Please design the fixed column of a robot arm. It holds the base drive upright and takes the supply socket. Datum: centre of the foot's face, z up, socket toward +x.

- Base plate: centring ring Ø111.9 × 2; M6 threads on Ø136 at 45° and every 90°; Ø6 pins at 90° and 270°, 8 high.
- Drive: flange Ø96 with its underside at z 72, body Ø81 below. Twelve places on Ø88 from 15°: the first a Ø4 pin, the rest M4 × 20 screws from below. Two M2.5 heads under the flange, on Ø90.5 at 90° and 270°. Its Ø78 board reaches down to z 7, with 3 mm wires beside it.
- Turning disc Ø103, z 128 to 135, with a 1.78 mm X-ring on a Ø101 root. Eight M4 screw heads under it, on Ø95, turn with it and reach down to z 124. The next housing, Ø112, starts at z 135.
- Socket: 42 mm square flange at x 76, z 28; body Ø29.4, 20 deep; M3 screws on a 32 mm square. Its earth pole is bonded to the column.

Load: 200 Nm bending, 200 Nm twist. Visible, wiped damp. 150 yearly.

A hollow body with an inner shelf and a side boss would be mostly chips from solid, and 150 a year won't carry a die. So it is sand cast in A356 round a core, machined at its seats and painted.

The drive hangs on a bulkhead 9 mm thick, spot-faced to 8 under the screws, bored Ø81, with two pockets for the small heads. The top is bored Ø104.2, which squeezes the X-ring and leaves 3.9 mm of wall; the rim stops 0.6 mm short of the turning housing. Below that bore, down to the flare, the wall is 5 to 7 mm. Under the bulkhead, Ø119 outside and Ø109 inside, 200 Nm gives about 4 MPa, so casting sets the wall, not strength.

The foot flares to Ø152 to reach its screws, whose seats lie 8 mm above the face, open from above. A flat boss, 52 mm wide, carries the socket over a Ø30 bore. No other thread or bare seat inside the column can take the socket's earth lead, so an M4 thread runs through the bulkhead at 0° on Ø90, spot-faced Ø10 from below and kept bare of paint. It takes a ring lug, its barrel bent down, and an M4 × 8 screw, which under a 0.8 mm lug ends 0.8 mm short of the drive's flange. A Ø9 spot face would just touch the Ø81 bore and leave a feather edge; Ø10 breaks into it, as those of the drive's screws do.

The model, in build123d:

```python
"""Column. Here z is 0 at the top of the turning disc, 135 above the foot's face.
J1_SEAM, SOCKET_Z and BOSS_TOP are heights above the table, which lies 10 below that face."""

import functools
import math
from collections import namedtuple
from dataclasses import dataclass
from build123d import *

PLATE_T = 10                       # black base plate
J1_SEAM = 145
SEAM_GAP = 0.6
FIT = 0.03
LEAD_IN = 0.4
PITCH = {2: 0.4, 2.5: 0.45, 3: 0.5, 4: 0.7, 5: 0.8, 6: 1}
CLEAR = {2: 2.4, 2.5: 2.9, 3: 3.4, 4: 4.5, 5: 5.5, 6: 6.6, 8: 9}
HEAD = {2: 3.8, 2.5: 4.5, 3: 5.5, 4: 7, 5: 8.5, 6: 10}
SPOT = {2.5: 5, 3: 6, 4: 8, 6: 11}
RUN_OUT = 3                        # pitches of drilled hole under a blind thread


def circle(pcd, angles):
    return [(pcd / 2 * math.cos(math.radians(a)), pcd / 2 * math.sin(math.radians(a))) for a in angles]


def spaced(count, first):
    return [first + k * 360 / count for k in range(count)]


@dataclass(eq=False)
class Drive:
    """One size of joint. Its z is the axis, 0 at the seam."""
    name: str
    gear_size: int
    ratio: int
    screw: float          # thread of the neck, spline and mounting screws
    dowel: tuple          # diameter, length
    flange: tuple         # diameter, thickness
    pilot_d: float        # spigot that centres the next link
    neck: tuple           # bolt circle, count, screw length
    output: tuple         # bolt circle, count, thread, screw length
    unit: tuple           # gear unit: diameter, length
    race: tuple           # inner ring of its crossed roller bearing: diameter, width
    spline: tuple         # circular spline: pitch diameter, width, pilot, bolt circle, screw length
    plate: tuple          # gear plate: diameter, thickness
    mount: tuple          # bolt circle, places, screw length
    cup: tuple            # motor cup: diameter, flange, bottom
    bulkhead_t: float
    stator: tuple         # diameter, bore, stack, end turns
    bearing: tuple        # number, bore, outside, width, land of the inner ring
    seal: tuple           # input seal: bore, outside
    shaft: tuple          # bore, rotor seat, depth of the flat
    circlip: tuple        # DIN 471: groove, thickness, radial width
    tube: tuple           # cable tube: diameter, bore
    tube_bearing: tuple   # number, bore, outside, width
    brake: tuple          # diameter, width, bolt circle, screw length, N m
    encoder_d: float
    board: tuple          # diameter, centre hole, pillar height
    phases: tuple         # the motor's cores: distance from the axis, pitch and diameter of their holes in the board, diameter of a core
    cup_screws: tuple     # where the first of the two lies, length
    wire_d: float
    rotor_recess: tuple = (0, 0)   # in both faces of the rotor, whose rim reaches out past its hub: diameter, depth
    plate_trough: float = 0        # how deep the gear plate's spigot is hollowed for the front end turns

    def __post_init__(self):
        self.z_race = -self.flange[1] + RACE_RECESS
        self.z_spline = self.z_race - self.unit[1]
        self.z_plate = self.z_spline - self.plate[1]
        self.z_bulkhead = self.z_plate - self.cup[1]
        self.z_seat = self.z_bulkhead - self.bulkhead_t
        self.z_stack = self.z_plate - CUP_PILOT + self.plate_trough - 0.5 - self.stator[3]
        self.z_collar = self.z_stack - self.stator[2] + self.rotor_recess[1]
        self.z_floor = self.z_stack - self.stator[2] - self.stator[3] - 1
        self.z_cup = self.z_floor - self.cup[2]
        self.z_brake = self.z_cup - self.brake[1]
        self.z_board = self.z_brake - self.board[2]
        self.z_seal = self.z_spline - SPLINE_PILOT - OIL_SEAL[1]
        self.z_front_bearing = self.z_seal - self.bearing[3]
        self.z_rear_bearing = self.z_cup + LIP + WAVE_SPRING
        self.z_circlip = self.z_spline + self.spline[1]
        self.z_shaft = (self.z_circlip + self.circlip[1] + 2, self.z_brake + self.tube_bearing[3] + 0.5)
        self.z_motor_ring = self.z_brake - RING_GAP
        self.z_output_ring = self.z_motor_ring - RING_T - 2 * RING_GAP - SENSOR_T
        self.end_d, self.tail_d, self.hub_d = self.bearing[1] - 1, self.tube_bearing[2] - 1, self.tube_bearing[2] + 5
        self.boss_d = self.bearing[2] + 3
        self.tube_seat = self.tube_bearing[1]
        self.neck_angles = spaced(self.neck[1], 180 / self.neck[1])
        self.notch_w = HEAD[self.screw] + 0.6
        self.neck_holes = circle(self.neck[0], self.neck_angles)
        self.neck_dowel = circle(self.neck[0], [720 / self.neck[1]])
        self.neck_thread = self.neck[2] - self.flange[1] + 1
        self.output_holes = circle(self.output[0], spaced(self.output[1], 180 / self.output[1]))
        self.spline_holes = circle(self.spline[3], spaced(self.mount[1], 90))
        step = 360 / self.mount[1]
        places = circle(self.mount[0], spaced(self.mount[1], (90 + step / 2) % step))
        self.mount_dowel, self.mount_holes = places[:1], places[1:]
        self.mount_spot = self.mount[0] - self.cup[0] + 0.9
        self.spline_sink = self.screw + 0.3
        self.cup_holes = circle(self.plate[0] - 5.5, spaced(2, self.cup_screws[0]))
        self.brake_holes = circle(self.brake[2], spaced(3, 30))
        self.pillar_holes = circle(self.brake[2], spaced(3, 60))
        self.lead_r, self.lead_hole = self.brake[2] / 2 - 0.5, self.phases[3] + 0.5
        self.lead_holes = circle(2 * self.lead_r, (BRIDGE - LEAD_SPREAD, BRIDGE, BRIDGE + LEAD_SPREAD))
        self.head_holes = [tuple(Vector(self.brake[2] / 2 - 1, y).rotate(Axis.Z, READ_HEAD))[:2] for y in (-4, 4)]


RACE_RECESS = 1
SPLINE_PILOT = 2
CUP_PILOT = 1.5
LIP = 1.2
WAVE_SPRING = 0.8
OIL_SEAL = (3, 3)                  # radial height at the output, and width
BRIDGE = 120
READ_HEAD = 225
LEAD_SPREAD = 15                   # degrees between the motor's cores
RING_T = 3
RING_GAP = 0.5
SENSOR_T = 1.5
SMALL_SCREW = 2.5
LARGE = Drive("Large", 25, 120, screw=4, dowel=(4, 12), flange=(103, 7), pilot_d=85, neck=(95, 8, 16), output=(50, 8, 6, 16),
              unit=(85, 44), race=(62, 14), spline=(63.5, 10, 67, 75, 20), plate=(96, 9), mount=(88, 12, 20), cup=(81, 4, 5), bulkhead_t=8,
              stator=(76, 50, 23, 4), bearing=(6805, 25, 37, 7, 28.8), seal=(28, 35), shaft=(19, 28, 0.8), circlip=(22.9, 1.2, 3),
              tube=(18, 14), tube_bearing=(6703, 17, 23, 4), brake=(71, 14, 62, 16, 2), encoder_d=39, board=(78, 20, 14),
              phases=(32, 12.8, 2.15, 3), cup_screws=(90, 10), wire_d=2.8, rotor_recess=(42, 3))


@dataclass(eq=False)
class Housing:
    """A barrel along -z from the seam, with a neck toward +x that flows into it."""
    drive: Drive
    barrel: tuple         # diameter at the seam, at the rim, length
    wall: float
    neck: tuple           # diameter, distance from the seam, length from the barrel's axis
    blend: tuple          # how far it runs along the barrel toward seam and rim, and degrees round it
    on: Drive = None      # the drive whose flange carries the neck
    spigot: float = 0     # or the length of a spigot
    inset: float = 4      # of the cover's screws from the rim
    turn: float = 90      # where the first of them lies, from the neck
    hub: bool = False     # it holds no drive, and is screwed to a flange at its seam
    clock: float = 0      # how far that flange's holes are turned
    pry: float = None     # where its rim has a flat to prise the cover off at, from the neck

    def radius(self, z):
        front, rear, length = self.barrel
        return (front - (front - rear) * (0.25 * -z / length + 0.75 * (z / length) ** 2)) / 2

    @property
    def neck_plane(self):
        return Plane((self.neck[2], 0, -self.neck[1]), x_dir=(0, 0, -1), z_dir=(-1, 0, 0))

    @property
    def pry_place(self):
        return Rot(0, 0, self.pry) * Pos(self.barrel[1] / 2 - PRY_FLAT[0], 0)

    @property
    def cover_holes(self):
        return circle(self.barrel[1] - 2 * self.inset, spaced(COVER_SCREWS, self.turn))


COVER_SCREWS = 3
PRY_FLAT = (0.7, 3)                # depth and height
NECK_RING = 13                     # depth of the tapped ring in a neck
FLANGE_GAP = 0.6
COLUMN = Housing(LARGE, (112, 122, J1_SEAM - PLATE_T), 4.5, None, None)
FOOT_D, FOOT_RIM, FOOT_CONE, FOOT_BLEND = 152, 14, (130, 21), (120, 33)   # rim height; diameter and height where the cone and its blend end
FOOT_BORE, FOOT_PILOT = 112, 2
FOOT_HOLES, FOOT_SEAT = circle(136, spaced(4, 45)), 8
BOSS_W = 52
BOSS_FACE = 76
BOSS_TOP = 62
BOSS_R = 5
SOCKET_Z = 38
SOCKET_BORE = 30
SOCKET_SQUARE = 32
SOCKET_HOLES = [(u * SOCKET_SQUARE / 2, v * SOCKET_SQUARE / 2) for u in (-1, 1) for v in (-1, 1)]
EARTH_AT, EARTH = circle(90, [0]), (4, 10)   # for the socket's earth lead: thread, and spot face that stays bare of paint
FOOT_DOWELS, FOOT_DOWEL, FOOT_DOWEL_IN = circle(136, (90, 270)), (6, 14), 6   # they bring the arm back to its place on the plate
Via = namedtuple("Via", "r z")     # a point through which an arc runs between its neighbours


def broken(points):
    """A profile of (r, z) points; a third number chamfers that corner."""
    out = []
    for k, p in enumerate(points):
        if len(p) == 2:
            out.append(p)
            continue
        for q in (points[k - 1], points[(k + 1) % len(points)]):
            f = p[2] / math.dist(p[:2], q[:2])
            out.append((p[0] + (q[0] - p[0]) * f, p[1] + (q[1] - p[1]) * f))
    return out


def half_section(points):
    points = broken(points)
    ring = [(Vector(p[0], 0, p[1]), isinstance(p, Via)) for p in points + points[:1]]
    edges = []
    for k, ((a, a_via), (b, b_via)) in enumerate(zip(ring, ring[1:])):
        if b_via:
            edges.append(Edge.make_three_point_arc(a, b, ring[k + 2][0]))
        elif not a_via:
            edges.append(Edge.make_line(a, b))
    return Face(Wire(edges))


def level(z, up=1):
    """The plane at height z whose normal looks out of the metal; holes keep their x and y when given by at()."""
    return Plane((0, 0, z), x_dir=(1, 0, 0), z_dir=(0, 0, up))


def at(points, z, up=1):
    return [Pos(x, y, 0) * level(z, up).location for x, y in points]


def Drilled(*steps, flat=False, above=0.0, mode=Mode.SUBTRACT):
    """A hole from the current place along -z, as steps of (diameter, depth), that ends in a drill's point unless flat."""
    points, top = [(0, above)], above
    for d, depth in steps:
        points += [(d / 2, top), (d / 2, -depth)]
        top = -depth
    points.append((0, top - (0 if flat else 0.3 * steps[-1][0])))
    return BasePartObject(Solid.revolve(half_section(points), 360, Axis.Z), mode=mode)


def tapped(size, depth):
    """The steps of a blind thread."""
    return (size, depth), (size - PITCH[size], depth + RUN_OUT * PITCH[size])


def seam_z(h):
    return 0 if h.hub else -SEAM_GAP


def room_line(h, stock=0.0):
    """The inside of a barrel from the seam to the bulkhead or the hub's ring; stock is what a casting has more."""
    s, front = h.drive, seam_z(h)
    if h.hub:
        return [(s.pilot_d / 2 - stock, front), (s.pilot_d / 2 - stock, -NECK_RING)]
    r, depth = s.flange[0] / 2 + FLANGE_GAP, -s.flange[1] - s.screw - 2
    inner = s.plate[0] / 2 + 2
    return [(min(r, inner) if stock else r, front), (min(r, inner) if stock else r, depth), (inner, depth - bool(stock))]


def bulkhead_section(h, stock=0.0):
    s = h.drive
    bore, outer = s.cup[0] / 2 - stock, s.plate[0] / 2 + 0.5
    root = h.radius(s.z_seat) - h.wall + 0.6
    return [(bore, s.z_bulkhead + stock), (outer, s.z_bulkhead + stock), (outer, s.z_bulkhead + 2), (root, s.z_bulkhead + 4.5),
            (root, s.z_seat - 3), (outer, s.z_seat - 1), (bore, s.z_seat - 1)]


def mouth(d, z, up=1):
    """The section of a lead-in chamfer at the mouth of a bore."""
    return half_section([(0, z), (d / 2 + LEAD_IN, z), (d / 2 - 1, z - up * (LEAD_IN + 1)), (0, z - up * (LEAD_IN + 1))])


def bulkhead_holes(s):
    """For the mounting screws and the dowel, and pockets for the heads of the motor cup's own screws."""
    with BuildPart() as holes:
        with Locations(*at(s.mount_holes, s.z_seat, -1)):
            Drilled((s.mount_spot, 0), (CLEAR[s.screw], s.bulkhead_t), flat=True, above=4, mode=Mode.ADD)
        with Locations(*at(s.mount_dowel, s.z_bulkhead)):
            Drilled((s.dowel[0] + FIT, s.bulkhead_t + 2), flat=True, mode=Mode.ADD)
        with Locations(*at(s.cup_holes, s.z_bulkhead)):
            Drilled((SPOT[SMALL_SCREW], SMALL_SCREW + 0.5), mode=Mode.ADD)
    return holes.part


def column_line():
    foot = -COLUMN.barrel[2]
    cone, blend = (FOOT_CONE[0] / 2, foot + FOOT_CONE[1]), (FOOT_BLEND[0] / 2, foot + FOOT_BLEND[1])
    return [(COLUMN.barrel[0] / 2, -SEAM_GAP), Via(COLUMN.barrel[0] / 2 + 2.4, blend[1] / 2), blend, Via(blend[0] + 1.3, cone[1] + 5), cone,
            (FOOT_D / 2, foot + FOOT_RIM), (FOOT_D / 2, foot)]


SOCKET_PLANE = Plane((BOSS_FACE, 0, SOCKET_Z - J1_SEAM), x_dir=(0, 1, 0), z_dir=(1, 0, 0))


def boss_outline():
    foot, top, half = -COLUMN.barrel[2], BOSS_TOP - J1_SEAM, BOSS_W / 2
    eave = top - half * math.tan(math.radians(2))
    with BuildSketch(Plane.YZ) as outline:
        Polygon((-half, foot), (half, foot), (half, eave), (0, top), (-half, eave), align=None)
        fillet(outline.vertices().group_by(Axis.Y)[1], BOSS_R)
    return outline.sketch


@functools.cache
def column_skin():
    foot = -COLUMN.barrel[2]
    with BuildPart() as skin:
        revolve(half_section([(0, -SEAM_GAP), *column_line(), (0, foot)]), Axis.Z)
        extrude(boss_outline(), amount=BOSS_FACE)
    return skin.part


def column_room(stock=0.0):
    s, foot = LARGE, -COLUMN.barrel[2]
    front = room_line(COLUMN, stock)
    bore = FOOT_BORE / 2
    with BuildPart() as room:
        revolve(half_section([(0, -SEAM_GAP), *front, (front[-1][0] + 3, s.z_bulkhead), (bore - 1.5, s.z_seat - 20), (bore - 1.5, foot + FOOT_PILOT + 2 + bool(stock)),
                              (bore - stock, foot + FOOT_PILOT + 2), (bore - stock, foot), (0, foot)]), Axis.Z)
        revolve(half_section(bulkhead_section(COLUMN, stock)), Axis.Z, mode=Mode.SUBTRACT)
    return room.part


s, foot = LARGE, -COLUMN.barrel[2]
with BuildPart() as part:
    add(column_skin())
    add(column_room(), mode=Mode.SUBTRACT)
    revolve(mouth(s.flange[0] + 2 * FLANGE_GAP, -SEAM_GAP), Axis.Z, mode=Mode.SUBTRACT)
    revolve(mouth(s.cup[0], s.z_bulkhead), Axis.Z, mode=Mode.SUBTRACT)
    revolve(mouth(FOOT_BORE, foot, -1), Axis.Z, mode=Mode.SUBTRACT)
    add(bulkhead_holes(s), mode=Mode.SUBTRACT)
    with Locations(*at(EARTH_AT, s.z_seat, -1)):
        Drilled((EARTH[1], 0), (EARTH[0], s.bulkhead_t + 1), flat=True, above=4)
    with Locations(*at(FOOT_DOWELS, foot, -1)):
        Drilled((FOOT_DOWEL[0] + FIT, FOOT_DOWEL[1] - FOOT_DOWEL_IN + 1.5))
    with Locations(*at(FOOT_HOLES, foot + FOOT_SEAT)):
        Drilled((SPOT[6], 0), (CLEAR[6], FOOT_SEAT), flat=True, above=FOOT_BLEND[1])
    with Locations(SOCKET_PLANE):
        Drilled((SOCKET_BORE, BOSS_FACE - FOOT_BORE / 2 + 6), flat=True)
        with Locations(*SOCKET_HOLES):
            Drilled(*tapped(3, 7))

result = part.part
```
